A robot's forearm turns about its own length on this hollow shaft, which must leave 50 mm free for cables. From the front face of its 80 × 120 × 16 mm crossed roller bearing, forward positive: a 90 mm lip seal, in place before the shaft comes in from the front, runs at 3 to 15 mm with its lip at 6.4 mm; the forearm has a 90 mm recess from 19 to 23 mm with eight M6 threads on a 69 mm circle; a ring gear with an 80 mm bore comes on from behind and presses on the bearing at −16 mm through a 0.3 mm shim, its web's front face at −22.15 mm; a 55 mm lip seal, pushed on last, runs at −132.5 to −127.5 mm, and the room ends at −137 mm. The forearm bends the joint with 260 N m at rest, say 520 N m in motion, and the gear turns it with up to 100 N m. It works in oil; 200 a year.

Two seals and a bearing run on this shaft, so it is turned from 42CrMo4 hollow bar and ground on those seats.

All load stays at the front. The 80 mm seat ends at a shoulder, and the ring gear clamps the bearing's inner ring against it. Eight M6 screws pass through gear and shaft into the forearm; flange sealant on that joint stops the oil that follows their holes. At 520 N m the worst one sees 4 × 520 / (8 × 0.069) = 3.8 kN, within an M6's preload. Four more threads on the same circle hold the gear while the forearm is off. The front end is 89.96 mm across: it carries the seal and centres the forearm in its recess. Its rear edge enters that seal first, and on a plain 0.5 mm chamfer the lip could catch and tear. So that edge has a cone 1.9 mm deep and 5.2 mm long, which ends 1.2 mm short of the lip's place and leaves the bearing a shoulder 3.1 mm high.

Behind the gear the shaft only keeps oil from the cables, so it thins to 55 mm with a 2.5 mm wall. A 5.2 mm cone at the rear end opens the last seal's lip. It runs the wall out almost to an edge, which needs a guard until the seal is on.

The part in CadQuery (millimetres):

```python
"""J4 spindle, the shaft of the robot's fourth joint. z points forward; the bearing's front face lies at z = 224."""

import math
import cadquery as cq

# M6: ISO 261 and ISO 273
M6, M6_PITCH, M6_DRILL, M6_CLEAR = 6, 1, 5, 6.6

LEAD = 0.5
PILOT = 4
PLAY = 0.04
SEAL_LEAD = (1.9, 5.2)
J4_BEARING_BORE = 80
J4_SEAL_BORE = 90
TUBE_SEAL_BORE = 55
PASSAGE = 50
J4_FRONT = 224
J4_RING_WEB = 190
SPINDLE_STEP = 202
SPINDLE_BACK = 88.5
FOREARM_ROOT = 243
SPINDLE_FRONT = FOREARM_ROOT + PILOT
BOLT_CIRCLE = 69
J4_RING_BOLT_LENGTH = 20

tube_r = TUBE_SEAL_BORE / 2
bearing_r = J4_BEARING_BORE / 2
land_r = (J4_SEAL_BORE - PLAY) / 2
bore_r = PASSAGE / 2

# Both sides of the turned section, as (radius, z)
outside = [
    (tube_r - SEAL_LEAD[0], SPINDLE_BACK),
    (tube_r, SPINDLE_BACK + SEAL_LEAD[1]),
    (tube_r, SPINDLE_STEP),
    (bearing_r - LEAD, SPINDLE_STEP),
    (bearing_r, SPINDLE_STEP + LEAD),
    (bearing_r, J4_FRONT),
    # The front land's rear edge is the first through the J4 seal's lip, so it gets the cone too
    (land_r - SEAL_LEAD[0], J4_FRONT),
    (land_r, J4_FRONT + SEAL_LEAD[1]),
    (land_r, SPINDLE_FRONT - LEAD),
    (land_r - LEAD, SPINDLE_FRONT),
]
bore = [
    (bore_r + LEAD, SPINDLE_FRONT),
    (bore_r, SPINDLE_FRONT - LEAD),
    (bore_r, SPINDLE_BACK + LEAD),
    (bore_r + LEAD, SPINDLE_BACK),
]
spindle = (
    cq.Workplane("XZ")
    .polyline(outside + bore)
    .close()
    .revolve(360, (0, 0, 0), (0, 1, 0))
)

# Tapped holes for the J4 ring's bolts, from the step forward
grip = SPINDLE_STEP - J4_RING_WEB
tap = math.ceil(J4_RING_BOLT_LENGTH - grip + 1.5 * M6_PITCH)
depth = tap + math.ceil(2.5 * M6_PITCH)
drill_r = M6_DRILL / 2
point = drill_r / math.tan(math.radians(59))
tapped_hole = (
    cq.Workplane("XZ", origin=(BOLT_CIRCLE / 2, 0, SPINDLE_STEP))
    .polyline([
        (0, 0),
        (M6 / 2, 0),
        (M6 / 2, tap),
        (drill_r, tap),
        (drill_r, depth),
        (0, depth + point),
    ])
    .close()
    .revolve(360, (0, 0, 0), (0, 1, 0))
)
for k in range(4):
    spindle = spindle.cut(tapped_hole.rotate((0, 0, 0), (0, 0, 1), 90 * k))

# Clearance holes for the forearm's bolts, through the flange
for first in (30, 60):
    clearance_holes = (
        cq.Workplane("XY", origin=(0, 0, SPINDLE_STEP - 1))
        .polarArray(BOLT_CIRCLE / 2, first, 360, 4)
        .circle(M6_CLEAR / 2)
        .extrude(SPINDLE_FRONT - SPINDLE_STEP + 2)
    )
    spindle = spindle.cut(clearance_holes)

result = spindle
```
